In the pressure regulator of a hydraulic pump, a stiff spring holds down a 6 mm valve spool, and a small seat has to pass on up to 890 N between them without pushing the spool sideways. The spool ends in a ball of 2 mm radius; the spring is 17 mm outside and 10.2 mm inside, and its ends are never perfectly square. The seat moves up to 2 mm in a 22.5 mm bore filled with mineral oil at 80 °C, after which it must strike the end of a fixed sleeve of 17.5 mm bore and 22 mm outside diameter that surrounds the spring. Plan for 3,000 a year.

A spring that is not square pushes off centre, and a rigid seat would pass that on as side force and friction. This seat rests on the spool's ball in a 90° cone, so it centres itself and can tilt.

The cone is 2.5 mm deep, as deep as the disc is thick. A 3 mm spigot on the other side backs it and leaves solid steel above the cone's tip. The same spigot, 9.7 mm in diameter, centres the spring with 0.25 mm of play all round.

The disc is 21 mm across. It clears the bore by 0.75 mm all round and reaches well over the sleeve's 17.5 mm opening, so its rim forms the stop.

The spring bends the disc most at the edge of the spigot, with 6 x 890 N x 1.95 mm / (π x 9.7 x 2.5²) = 55 MPa. Free-cutting steel carries that easily, and the whole part is turned from bar.

The part in OpenSCAD (millimetres):

```openscad
// Pressure spring seat.

$fn = 96;

SEAT_T = 2.5;
SEAT_CONE_D = 5;
SPIGOT_L = 3;

// The stage that limits the pressure
seat_d = 21;
wire = 3.4;
spring_d = 17;

spigot = spring_d - 2 * wire - 0.5;

// A lathe section through points [diameter, z]
module half_section(points) {
    polygon([for (p = points) [p[0] / 2, p[1]]]);
}

function spring_plate(d, t) = [
    [d - 0.6, 0],
    [d, 0.3],
    [d, t],
    [spigot, t],
    [spigot, t + SPIGOT_L - 0.5],
    [spigot - 1, t + SPIGOT_L]
];

outside = spring_plate(seat_d, SEAT_T);
inside = [[0, SEAT_T + SPIGOT_L], [0, SEAT_CONE_D / 2], [SEAT_CONE_D, 0]];

rotate_extrude()
    half_section(concat(outside, inside));
```
